- This plate lies inside the back of a fabric vest and ties the vest to the upright spine of a load-carrying frame.
- Datum: the lower of two M5 screws on the spine's centreline. The other is 85 mm above it.
- The screws come from behind, through a 2.5 mm tube wall and 2 mm of vest, where two 1 mm steel washers fill each eye so that metal clamps on metal. They are 10 mm long and must not reach the wearer.
- The vest's back panel is 134 mm wide and runs from 140 below the datum to 105 above it.
- A 10 mm foam pad is glued to the wearer's side.
- Load: the spine pulls rearward with 145 N, which has to spread into the fabric.
- Worn against the back, with sweat.
- 20 a year.

The spine pulls on two screws, and the fabric must not feel two points. A flat plate 96 wide and 188 high spreads the pull and stays inside the vest's panel. Its corners have a radius of 15 so that they do not dig into the cloth.

The thickness comes from the screws. After tube and vest, 5.5 mm of a 10 mm screw is left, so a 6 mm plate takes it all in its own thread and nothing comes through to the pad. No nuts are needed.

Most of that area does no work, so two slots of 30 x 168 take out over half the metal. An 18 mm web remains down the middle for the threads, with 9 mm rails at the sides. If the whole pull lands on the rails, the 10 mm bar above the slots, which is nearer to the screws, sees about 17 MPa. The web sees more. It spans 178 mm between the bars and, with half the pull on each screw, bends most at the lower one: 3.5 N m on the 13 mm of width left beside the hole, or about 45 MPa. 5052-H32 yields at 160 or more.

The sheet is 5052-H32, laser cut, then drilled and tapped in a jig and anodised against sweat.

The part in build123d (millimetres):

```python
"""Back plate. y is up, with the datum, the lower screw, at y = 240; z = 0 lies on the vest, and the wearer is toward +z."""

import math
from dataclasses import dataclass
from build123d import *

PITCH = {2: 0.4, 2.5: 0.45, 3: 0.5, 4: 0.7, 5: 0.8, 6: 1, 8: 1.25}
LEAD_IN = 0.4
DRILL_POINT = 140
REAM_STOCK = 0.2
VEST_SCREWS = (240, 325)
PLATE_W = 96
PLATE_T = 6
PLATE_FROM = 150
PLATE_TO = 338
PLATE_SLOT = 30
Z = Vector(0, 0, 1)
UP = (Align.CENTER, Align.CENTER, Align.MIN)


@dataclass
class Bore:
    """A hole from a point on a face, along a way into the piece. kind: drill, tap, ream, or seat (bored, with a flat floor)."""

    kind: str
    d: float
    at: tuple
    way: Vector
    depth: float
    blind: bool = False
    sunk: tuple = (0, 0)  # counterbore: diameter, depth
    cone: float = 0  # countersink: diameter
    point: float = DRILL_POINT

    @property
    def core(self):
        return round(self.d, 1) - {"tap": PITCH.get(self.d), "ream": REAM_STOCK}.get(self.kind, 0)

    @property
    def drilled(self):
        return self.depth + (0 if not self.blind else {"tap": 3 * PITCH.get(self.d, 0), "ream": 1}.get(self.kind, 0))

    @property
    def mouth(self):
        return self.cone or (self.d + 2 * LEAD_IN if self.kind in ("ream", "seat") else 0)


def bore(*groups):
    """Cuts the holes into the piece that is being built."""
    for h in (h for group in groups for h in group):
        with Locations(Plane(h.at, z_dir=h.way)):
            Cylinder(h.d / 2, h.depth, align=UP, mode=Mode.SUBTRACT)
            if h.sunk[0]:
                Cylinder(h.sunk[0] / 2, h.sunk[1], align=UP, mode=Mode.SUBTRACT)
            if h.mouth:
                Cone(h.mouth / 2, h.d / 2, (h.mouth - h.d) / 2, align=UP, mode=Mode.SUBTRACT)
            if h.blind and h.kind != "seat":
                Cylinder(h.core / 2, h.drilled, align=UP, mode=Mode.SUBTRACT)
                with Locations((0, 0, h.drilled)):
                    Cone(h.core / 2, 0, h.core / 2 / math.tan(math.radians(h.point / 2)), align=UP, mode=Mode.SUBTRACT)


PLATE_TAPS = [Bore("tap", 5, (0, z, PLATE_T), -Z, PLATE_T) for z in VEST_SCREWS]


def plate_outline():
    with BuildSketch() as plate:
        with Locations((0, (PLATE_FROM + PLATE_TO) / 2)):
            RectangleRounded(PLATE_W, PLATE_TO - PLATE_FROM, 15)
            with GridLocations(PLATE_W / 2, 0, 2, 1):
                SlotOverall(PLATE_TO - PLATE_FROM - 20, PLATE_SLOT, rotation=90, mode=Mode.SUBTRACT)
    return plate.sketch


with BuildPart() as plate:
    extrude(plate_outline(), amount=PLATE_T)
    bore(PLATE_TAPS)

result = plate.part
```
